This is the lid and deck of a small robot that carries 20 kg, or 600 N with shock. We need 500 a year. Datum: middle of the seam plane, z up.

- Tub: 236 x 302 mm, R15 corners, with a tongue 3 mm high whose outer face is 1.8 mm inside the skin. Its eight screw seats face up at z = 15, at (±43.5, ±133.5) and (±100, ±70), for M4 from below.
- Two rails, 25 x 25 x 272 mm, along y at x = ±76.5, tops flush with the deck at z = 63. M5 screws from below at y = ±35 and ±105.
- Rail end caps, 41 mm wide and 25 high, out to the end walls. M3 screws from above at y = ±142.5, 15.3 mm each side of a rail's middle.
- Cable grommet, 23 x 5 mm, at (42, 100), below deck level.
- Cable clip at (31, 54), its face at z = 42, with a 2.9 mm tapping screw.

Drinks get spilled on it, and it comes off for every repair.

Everything here is channels, bosses and ribs on one skin, so it is a single ABS moulding with 3 mm walls. The sides lean 4 degrees and the ends 1.5 for release.

Each rail lies in a channel 25.4 mm wide at its floor, which widens into a pocket for the caps. The channel's walls also stiffen the deck, with seven cross ribs 12 mm deep. The M5 holes are 7 mm for steel sleeves, so that tightening doesn't squeeze the plastic. A drink that runs down beside a rail reaches the channel's floor, and from there it would seep past the sleeves and screws into the robot. So before the rails are laid in, each of these eight holes gets an unbroken 2 mm bead of neutral-cure silicone round it on the channel's floor. The M5 screws are tightened while the silicone is wet, so that it spreads and the rail still sits down on the sleeves. The lid comes off with its rails on, so a repair leaves the seals alone; a rail that is taken off needs fresh beads.

Eight bosses come down to z = 15 and stand on the tub's seats. The rim stops 0.4 mm above the seam, so the bosses take the load, 75 N each. They have holes for brass inserts, since the lid is opened for every repair, and so have the cap pockets.

The grommet's seat is 13 mm below the deck, in a collar. Its 21.5 mm bore squeezes the 23 mm rubber shut round the cables, and a ledge with a 17.6 mm hole stops it. A slim post carries the clip.

The model, in CadQuery:

```python
"""Upper shell."""

import math
import cadquery as cq

BODY_W, BODY_L, CORNER_R = 236, 302, 15  # at the seam
SEAM_Z = 118
DECK_Z = 181
SIDE_SLOPE = 4
END_SLOPE = 1.5
DECK_EDGE_R = 4
SHELL_H = DECK_Z - SEAM_Z
WALL, RIB, DRAFT = 3, 2, 0.6
REVEAL = 0.4
REBATE_H = 3.3
REBATE_IN = 1.6
OPENING, OPENING_D = (42, 100), 22
GROMMET_DROP = 13
LEDGE_T = 1.5
LEDGE_D = 17.6
END_WELLS = [(sx * 43.5, sy * 133.5) for sx in (1, -1) for sy in (1, -1)]
SIDE_WELLS = [(sx * 100, sy * 70) for sx in (1, -1) for sy in (1, -1)]
WELLS = END_WELLS + SIDE_WELLS
WELL_WALL = 1.8
MEET_H = 15
BOSS_D = 9
DECK_RIBS, DECK_RIB_H = (-120, -70, -35, 0, 35, 70, 120), 12
SLEEVE_M5 = (5.3, 7)
CLIP_AT = (OPENING[0], 54)
CLIP_ARM = 11
CLIP_DROP = 18
RAIL, RAIL_L, RAIL_X, RAIL_PLAY = 25, 272, 76.5, 0.2
RAIL_SCREWS = [(x, y) for x in (RAIL_X, -RAIL_X) for y in (-105, -35, 35, 105)]  # from under the deck
CAP_W, CAP_PLAY = 41, 0.2
CAP_SCREW_X = 15.3
CAP_SCREW_Y = 6.5


def tan(degrees):
    return math.tan(math.radians(degrees))


def half_section(points):
    """A profile of (radius, z) to be revolved about Z."""
    return cq.Workplane("XZ").polyline(points).close()


def post(d, z, height, draft=DRAFT):
    """A drafted round post, d across at its tip at z, whose root lies height away."""
    wide = d / 2 + abs(height) * tan(draft)
    profile = half_section([(0, z), (d / 2, z), (wide, z + height), (0, z + height)])
    return profile.revolve(360, (0, 0, 0), (0, 1, 0))


def blade(length, thick, z, height, draft=DRAFT):
    """A drafted rib along X, thick at its root at z."""
    return cq.Workplane("XY", origin=(0, 0, z)).rect(length, thick).extrude(height, taper=draft)


def copies(body, points):
    """The body repeated at each of the points."""
    shape = body.val()
    return cq.Workplane("XY").pushPoints(points).eachpoint(lambda loc: shape.moved(loc))


def outline(z, side_in, end_in):
    """The body's plan at height z, drawn in from the seam's."""
    return (
        cq.Sketch()
        .rect(BODY_W - 2 * side_in, BODY_L - 2 * end_in)
        .vertices()
        .fillet(CORNER_R - end_in)
        .reset()
        .moved(cq.Location(cq.Vector(0, 0, z)))
    )


def recess(width, length, floor, points):
    """Drafted blocks, width by length at the floor and wider above it, with sharp corners."""
    height = RAIL + WALL + 1
    wider = 2 * height * tan(DRAFT)
    return (
        cq.Workplane("XY", origin=(0, 0, floor + height))
        .pushPoints(points)
        .rect(width + wider, length + wider)
        .extrude(-height, taper=DRAFT)
    )


def shell_form(inset):
    """The upper shell as a solid with its rail channels and cap pockets, inset from the skin."""
    floor = SHELL_H - RAIL - inset
    plans = [outline(z, inset + z * tan(SIDE_SLOPE), inset + z * tan(END_SLOPE)) for z in (REVEAL - inset, SHELL_H - inset)]
    channels = recess(RAIL + 2 * (RAIL_PLAY + inset), BODY_L, floor, [(RAIL_X, 0), (-RAIL_X, 0)])
    pockets = recess(
        CAP_W + 2 * (CAP_PLAY + inset),
        2 * (RAIL + CAP_PLAY + inset),
        floor,
        [(sx * RAIL_X, sy * (RAIL_L / 2 + RAIL)) for sx in (1, -1) for sy in (1, -1)],
    )
    return (
        cq.Workplane("XY")
        .placeSketch(*plans)
        .loft(ruled=True)
        .faces(">Z")
        .edges()
        .fillet(DECK_EDGE_R - inset * 0.8)
        .cut(channels)
        .cut(pockets)
    )


CAP_SCREWS = [(sx * RAIL_X + k * CAP_SCREW_X, sy * (RAIL_L / 2 + CAP_SCREW_Y)) for sx in (1, -1) for sy in (1, -1) for k in (1, -1)]
CHANNEL_H, CEILING_H = SHELL_H - RAIL, SHELL_H - WALL
CLIP_SCREW = (CLIP_AT[0] - CLIP_ARM, CLIP_AT[1])
CAP_HOLE_DEEP = 6.5
GROMMET_H = SHELL_H - GROMMET_DROP
COLLAR_H = GROMMET_H - LEDGE_T


def make_upper_shell():
    deck_rib = blade(BODY_W, RIB, CEILING_H + 1, -DECK_RIB_H - 1)
    well_rib = blade(18, RIB + 0.2, CEILING_H + 1, MEET_H + 2 - CEILING_H)
    cap_rib = blade(10, RIB, CHANNEL_H - WALL + 1, -CAP_HOLE_DEEP + 1)
    along_y = ((0, 0, 0), (0, 0, 1), 90)
    ribs = (
        copies(deck_rib, [(0, y) for y in DECK_RIBS])
        .combine()
        .union(copies(well_rib.rotate(*along_y), [(x, y + math.copysign(9, y)) for x, y in END_WELLS]))
        .union(copies(well_rib, [(x + math.copysign(9, x), y) for x, y in SIDE_WELLS]))
        .union(copies(cap_rib.rotate(*along_y), [(x, y + math.copysign(5, y)) for x, y in CAP_SCREWS]))
        .intersect(shell_form(WALL / 2))
    )

    rebate = cq.Workplane("XY").placeSketch(outline(0, REBATE_IN, REBATE_IN)).extrude(REBATE_H)
    part = shell_form(0).cut(shell_form(WALL)).cut(rebate).union(ribs)

    part = part.union(copies(post(BOSS_D, MEET_H, CEILING_H + 1 - MEET_H), WELLS))
    part = part.cut(copies(post(4, CEILING_H, MEET_H - CEILING_H), WELLS))
    part = part.cut(cq.Workplane("XY", origin=(0, 0, MEET_H)).pushPoints(WELLS).circle(2.5).extrude(9))  # M4 insert

    part = part.union(copies(post(7.2, CHANNEL_H - CAP_HOLE_DEEP - 2, CAP_HOLE_DEEP), CAP_SCREWS))
    channel_floor = cq.Workplane("XY", origin=(0, 0, CHANNEL_H))
    part = part.cut(channel_floor.pushPoints(CAP_SCREWS).circle(2).extrude(-CAP_HOLE_DEEP))  # M3 insert

    part = part.union(post(6.5, CEILING_H - CLIP_DROP, CLIP_DROP + 1).translate((*CLIP_SCREW, 0)))
    part = part.cut(post(2.15, CEILING_H - 1, 1 - CLIP_DROP).translate((*CLIP_SCREW, 0)))

    # sealed under the rail by a bead of silicone round each hole
    part = part.cut(channel_floor.pushPoints(RAIL_SCREWS).circle(SLEEVE_M5[1] / 2).extrude(-WALL))

    r = OPENING_D / 2
    collar = post(OPENING_D + 2 * WELL_WALL - 0.5, COLLAR_H, CEILING_H + 1 - COLLAR_H)
    bore = [(0, COLLAR_H), (LEDGE_D / 2, COLLAR_H), (LEDGE_D / 2, GROMMET_H), (r - 0.25, GROMMET_H), (r - 0.1, SHELL_H - 0.6), (r + 0.5, SHELL_H), (0, SHELL_H)]
    part = part.union(collar.translate((*OPENING, 0)))
    return part.cut(half_section(bore).revolve(360, (0, 0, 0), (0, 1, 0)).translate((*OPENING, 0)))


result = make_upper_shell()
```
